Fingers sweep 1 mm above a gripper's top face, in which this cover closes the pinion's chamber. Taking that face as zero, the opening has a 30 mm recess 1.2 mm deep, then an M28x1 thread down to 7.5 mm, then a 27 mm bore; on its centre an 8 mm axle ends 3 mm down, and the pinion's upper face lies 9.5 mm down under a loose washer 16 mm wide and 1.6 mm thick. The cover should leave the pinion 0.5 mm of end float and steady the axle's end, which may push sideways with roughly 0.5 kN if a jaw is blocked. Dust must stay out, a fitter must be able to open it, and 800 a year are needed.

Nothing may stand above the top face, so the cover lies flush in its recess with a 29.8 mm head, 1.2 mm thick. Two 3 mm holes, 20 mm apart, take a pin spanner in place of a raised hexagon.

Under the head, a relief lets the M28 thread run up cleanly, and the threaded part ends 6 mm down. That engages under three turns, which is enough because the thread carries no thrust from the jaws.

A 16 mm hub goes on to 7.4 mm. With the 1.6 mm washer it stops 0.5 mm above the pinion, which is the float. An 8 mm hole, 5 mm deep, takes 4.4 mm of the axle and steadies it. Hub, thread and hole have to share one axis, so they are turned in one chucking. I use 303 stainless, since the face lies open to the workshop.

The part in CadQuery (millimetres):

```python
"""Pinion cover. Origin: the middle of its top. The hub steadies the axle and limits the pinion's end float."""

import cadquery as cq

LEAD_IN, EDGE_BREAK = 0.3, 0.2
POINT = 0.3  # a 118 degree drill's point, in diameters
HEIGHT = 79
SLOT_FLOOR = 56
PINION_W = 12
AXLE_D = 8
COLLAR_H = 1.5
PINION_Z = SLOT_FLOOR + COLLAR_H
THRUST_D = 16
THRUST_T = 1.6
END_FLOAT = 0.5
COVER_D, COVER_PLAY, PIN_HOLE_D, PIN_HOLE_PITCH = 30, 0.2, 3, 20
COVER_M, COVER_HEAD, COVER_T, COVER_RELIEF_D, COVER_RELIEF_W = 28, 1.2, 6, 26.5, 1.5
COVER_HOLE_DEPTH = 5
PIN_HOLE_DEPTH = 3
COVER_H = HEIGHT - PINION_Z - PINION_W - THRUST_T - END_FLOAT


def turned(*points):
    """A solid of (radius, height) points, revolved about Z."""
    return cq.Workplane("XZ").polyline(points).close().revolve(360, (0, 0), (0, 1))


relief, crest, neck = COVER_RELIEF_D / 2, COVER_M / 2, COVER_HEAD + COVER_RELIEF_W
cover = (
    turned(
        (0, 0), ((COVER_D - COVER_PLAY) / 2, 0), ((COVER_D - COVER_PLAY) / 2, -COVER_HEAD),
        (relief, -COVER_HEAD), (relief, -neck), (crest, -neck), (crest, crest - relief - COVER_T), (relief, -COVER_T),
        (THRUST_D / 2, -COVER_T), (THRUST_D / 2, -COVER_H), (0, -COVER_H))
    .faces(">Z").edges().chamfer(EDGE_BREAK)
    .faces("<Z").workplane().hole(AXLE_D, COVER_HOLE_DEPTH)
    .faces("<Z").edges(cq.selectors.RadiusNthSelector(0)).chamfer(LEAD_IN)
)

r = PIN_HOLE_D / 2
pin_hole = turned((0, 0), (r + EDGE_BREAK, 0), (r, -EDGE_BREAK), (r, -PIN_HOLE_DEPTH),
                  (0, -PIN_HOLE_DEPTH - POINT * PIN_HOLE_D))
for side in (1, -1):
    cover = cover.cut(pin_hole.translate((0, side * PIN_HOLE_PITCH / 2, 0)))

result = cover
```
